- Two arc magnets are glued into a round motor can. This part pushes them apart, against the can, while the glue sets, and stays in afterwards. One sits in each of the two gaps.
- Datum: the motor's axis.
- The gap's sides are flat, parallel and 20 mm apart. The magnets reach from radius 22 to 28.45 mm and are 24 mm long.
- A rotor of 21.5 mm radius spins inside.
- A 3 mm screw runs lengthwise down the middle of each gap, its centre at radius 26 mm.
- Fitted by hand from the rear of the can, which is open at both ends.
- 100,000 a year, for 50,000 motors.

Between the rotor at 21.5 mm and the screw's near side at 24.5 mm there are only 3 mm, so the spring has to be flat. A single bow of 1.2 mm spring wire does it, bent on a wire machine with no tooling of its own.

Two straight legs, 10 mm long, lie along the magnets' edges and are joined by a bow of 9.5 mm radius, a little short of a half circle. The bow has to be bent wider than the gap, so that it presses outward on both magnets once it is in. With parallel legs 20.2 mm wide it would have only 0.2 mm more than the gap. The magnets and the bent wire can vary by more than that, and a loose spring could drift into the rotor. So the legs are splayed to 22 mm over their free ends: closing them to 20 mm takes about 5.4 N and puts some 600 MPa on the wire, which spring wire bears easily. Its round end leads the way when it is pushed in by hand.

It sits with its wire centred 23.2 mm from the axis. That leaves 1.1 mm to the rotor and 0.7 mm to the screw, and puts the legs near the middle of the magnets' edges. At about 20 mm overall it stays within the magnets' length.

The part in FreeCAD (millimetres):

```python
"""Magnet spring. A bow of wire that spreads the two magnets, drawn free; the origin is midway between the ends of the bow, and the motor's axis runs along z, 23.2 mm away in y."""

import math

import FreeCAD as App
import Part
from FreeCAD import Vector

MAGNET_GAP = 20
MAGNET_WIRE = 1.2
MAGNET_SPRING_LEG = 10
MAGNET_SPRING_R = (MAGNET_GAP - MAGNET_WIRE) / 2 + 0.1  # where the legs leave the bow
MAGNET_SPRING_FREE = 22  # over the ends of the splayed legs, which press on the magnets' edges once they are closed to the gap

half, end = MAGNET_SPRING_R, (MAGNET_SPRING_FREE - MAGNET_WIRE) / 2

# the bow is tangent to both legs, so its centre lies on the normals to their lower ends
centre_z = half * (end - half) / MAGNET_SPRING_LEG
bow_r = math.hypot(half, centre_z)

tip_1 = Vector(-end, 0, MAGNET_SPRING_LEG)
bow_1 = Vector(-half, 0, 0)
bow_2 = Vector(half, 0, 0)
tip_2 = Vector(end, 0, MAGNET_SPRING_LEG)

leg = Part.LineSegment(tip_1, bow_1).toShape()
bow = Part.Arc(bow_1, Vector(0, 0, centre_z - bow_r), bow_2).toShape()
path = Part.Wire([leg, bow, Part.LineSegment(bow_2, tip_2).toShape()])

profile = Part.Wire([Part.makeCircle(MAGNET_WIRE / 2, tip_1, bow_1 - tip_1)])
spring = path.makePipeShell([profile], True, False)

result = spring
Part.show(result)
```
